We need the moving half of a hand-set ball joint that carries a 65 g electrode arm, six pieces a year.

All distances are from the ball's centre along the stem. The housing seats an 8 mm ball in a cone, and the stem leaves through a 6.5 mm throat that ends at 3.5 mm. The stem must tilt at least 20° there. The arm's clamp has a 3.03 mm bore. On one arm the bore covers 8.3 to 17.3 mm, on the other 12.7 to 21.7 mm. In both, an M2.5 set screw presses on the stem at 15 mm and must stop the clamp from turning or sliding off.

The joint slips at about 0.25 N m, so the stem never sees more. Saline may drip on it.

The clamp's bore makes the stem 3 mm, so the first question is whether that is strong enough. At the slipping torque the bending stress is 250 / (π × 3³ / 32) = 94 MPa. Stainless 420 bar, bought tempered to a yield of about 600 MPa, leaves a factor of six. The joint slips long before the stem bends. Saline left to dry pits this steel, so drips must be rinsed off with fresh water and the stud wiped dry.

Ball and stem are one turned piece, so no joint between them can work loose. The stem is turned first and then held in a collet for the rest of the ball.

A flat is ground at 15 mm, 0.3 mm deep and 4.5 mm long. The set screw bears on it, so the clamp can't turn, and round steel at both ends of the flat keeps it from sliding off. The stem ends at 18 mm, just past the flat, with a 0.3 mm chamfer to enter the bore.

CAD program (OpenSCAD, mm):

```openscad
// Ball stud.

$fn = 96;

EDGE = 0.3;
BALL_D = 8;
STEM_FLAT = 0.3;  // for the rod clamp's set screw
STEM_FLAT_LONG = 4.5;
ROD_D = 3;
BALL_STEM = 18;
CLAMP_AT = 15;

module ball_stud(ball_d, stem_d, long) {
    sphere(d = ball_d);
    rotate_extrude()
        polygon([
            [0, 0],
            [stem_d / 2, 0],
            [stem_d / 2, long - EDGE],
            [stem_d / 2 - EDGE, long],
            [0, long]
        ]);
}

difference() {
    ball_stud(BALL_D, ROD_D, BALL_STEM);
    translate([0, ROD_D / 2, CLAMP_AT])
        cube([ROD_D, 2 * STEM_FLAT, STEM_FLAT_LONG], center = true);
}
```
